A link inside an artificial finger that makes the fingertip bend along with the knuckle. Origin at the lower pin; z runs to the upper pin, x toward the palm (mm).

- Pins: 2 mm, 32.7 apart; the bar turns on both.
- It moves in a flat gap 1.4 wide.
- Two 2 mm pins cross that gap behind the bar. As the finger closes, the lower one moves from x -4.4, z 6.8 through x -4.0, z 9.9 to x -4.8, z 13.6. The upper one is nearest with the finger open, at x -7.0, z 19.6. Between the pins stands a wall, nearest with the finger closed, when its face runs from x -5.5, z 16.6 to x -7.0, z 23.4.
- In front, a wall in the gap comes as near as x 4.9 at z 24.6.
- Finger closed: a 5.5 mm bush lies at x 3.3, z 3.6.
- Finger open: another 5.5 mm bush lies at x -3.0, z 29.0.
- A coil spring, 7 outside and 5.6 inside, pushes up on the bar with 8 to 13 N at x 1.35, z 23.5. Its axis leans back toward the top, by 11° with the finger open and by up to 16° as it closes, and the spring fills up to 19 mm below that point.
- Greatest pull between the pins: 205 N.
- Yearly need: 800.

A straight bar would hit both bushes and the spring, so this one is cranked. Two hollows of 2.95 mm radius clear the bushes by 0.2 mm, and the stem swings behind the spring. A shoulder at 14°, within about 3° of square to the spring's axis, takes its push, and a short nipple keeps the coil in place. The shoulder's tip passes the wall in front by only 0.3 mm. The back is hollowed to clear the lower pin by 0.4 mm, and passes the wall behind by 0.7 mm.

The crank costs strength. About 18 mm up, the stem's centre is 3.1 mm off the line of pull. There 205 N bends a section of 3.0 × 1.2 mm, and with the direct pull it sees about 410 MPa. The inner corner under the shoulder, about 22 mm up, is worse. The lever there is 4.1 mm, and a straight beam 3.5 mm wide would see 390 MPa, but the bend's inner radius of 0.7 mm about doubles that at the edge, to some 760 MPa. Soft stainless would stay bent, so the bar is 301 in spring temper, which yields only above 950 MPa.

The shape is flat, so it is laser cut from 1.2 mm sheet, which leaves 0.2 mm of play in the gap. The eyes are reamed to 2.03 mm to run on the pins. The thinnest eye carries 205 N on 1.9 mm², or about 110 MPa.

The model, in build123d:

```python
"""Coupling bar."""

import cmath
import math
from build123d import *

CUT = Mode.SUBTRACT
PIN = 2  # hardened stainless ISO 8734 pins of the linkages
RUN = 0.03
PROXIMAL = 33
DISTAL_OPEN = -7  # angle of the distal link on a straight finger
ANCHOR = (-2.8, 4)  # coupling bar pin in the knuckle
BAR_PIN = (4, 2.6)  # coupling bar pin in the distal link
BAR_THICK = 1.2
LUG_AT, LUG_SLANT = (1.35, 23.5), 14
NIPPLE_SHAPE = [(-2, 0.5), (-1.6, -1.8, 0.6), (1.6, -1.8, 0.6), (2, 0.5)]


def turned(point, angle):
    """A profile point after a turn toward the palm."""
    p = complex(point[1], point[0]) * cmath.rect(1, math.radians(angle))
    return p.imag, p.real


BAR_LENGTH = math.dist(ANCHOR, (turned(BAR_PIN, DISTAL_OPEN)[0], PROXIMAL + turned(BAR_PIN, DISTAL_OPEN)[1]))


def joined(arcs):
    """The face inside arcs (start, middle, end) with straight lines between them."""
    edges = []
    for (a, m, b), (following, _, _) in zip(arcs, arcs[1:] + arcs[:1]):
        if abs(b - a) > 1e-6:
            edges.append(Edge.make_three_point_arc(*[(p.real, p.imag) for p in (a, m, b)]))
        if abs(following - b) > 1e-6:
            edges.append(Edge.make_line((b.real, b.imag), (following.real, following.imag)))
    return Face(Wire(edges))


def outline(corners):
    """A polygon of corners (u, v) or (u, v, radius)."""
    points, arcs = [complex(*c[:2]) for c in corners], []
    for k, (p, corner) in enumerate(zip(points, corners)):
        back, on = [(q - p) / abs(q - p) for q in (points[k - 1], points[(k + 1) % len(points)])]
        radius, half = corner[2] if len(corner) > 2 else 0, abs(cmath.phase(on / back)) / 2
        leg, inward = radius / math.tan(half), (back + on) / (abs(back + on) or 1)
        arcs.append((p + back * leg, p + inward * (radius / math.sin(half) - radius), p + on * leg))
    return joined(arcs)


def belt(rounds):
    """The outline drawn taut, anticlockwise, round circles (u, v, radius); a negative radius is a hollow."""
    centres = [complex(*r[:2]) for r in rounds]
    normals = [cmath.rect(1, cmath.phase(b - a) - math.acos((r[2] - s[2]) / abs(b - a))) for a, b, r, s in zip(centres, centres[1:] + centres[:1], rounds, rounds[1:] + rounds[:1])]
    arcs = []
    for k, (c, (_, _, radius)) in enumerate(zip(centres, rounds)):
        sweep = cmath.phase(normals[k] / normals[k - 1]) % math.copysign(math.tau, radius)
        arcs.append((c + radius * normals[k - 1], c + radius * normals[k - 1] * cmath.rect(1, sweep / 2), c + radius * normals[k]))
    return joined(arcs)


def disc(d, at=(0, 0)):
    return Face(Wire.make_circle(d / 2, Plane((*at, 0))))


def across(profile, y0, y1, mode=Mode.ADD):
    """Extrudes an (x, z) profile from y0 to y1."""
    extrude(Plane.XZ.offset(-y0) * profile, y1 - y0, dir=(0, 1, 0), mode=mode)


BAR_EYES = [(0, 0), (0, BAR_LENGTH)]
EYE = PIN + RUN


def coupling_bar_profile():
    """Cranked, to pass both bushes and behind the return spring, which sits on the nipple under its shoulder."""
    on_lug = lambda x, z, radius: (*(a + b for a, b in zip(LUG_AT, turned((x, z), -LUG_SLANT))), radius)
    bar = belt([(0, 0, 1.9), (3.3, 3.6, -2.95), (-7.7, 8, 8), on_lug(-3.3, -0.7, -0.7), on_lug(3.1, 0.3, 0.3), (0, BAR_LENGTH, 1.8), (-2.95, BAR_LENGTH - 3.75, -2.95), on_lug(-4.2, -0.6, 3.3), (-32.45, 6.5, -30)])
    return bar + Pos(LUG_AT) * Rot(0, 0, LUG_SLANT) * outline(NIPPLE_SHAPE)


profile = coupling_bar_profile()
thick = BAR_THICK
holes = [(at, EYE) for at in BAR_EYES]

with BuildPart() as link:
    across(profile, -thick / 2, thick / 2)
    for at, d in holes:
        across(disc(d, at), -thick, thick, CUT)

result = link.part
```
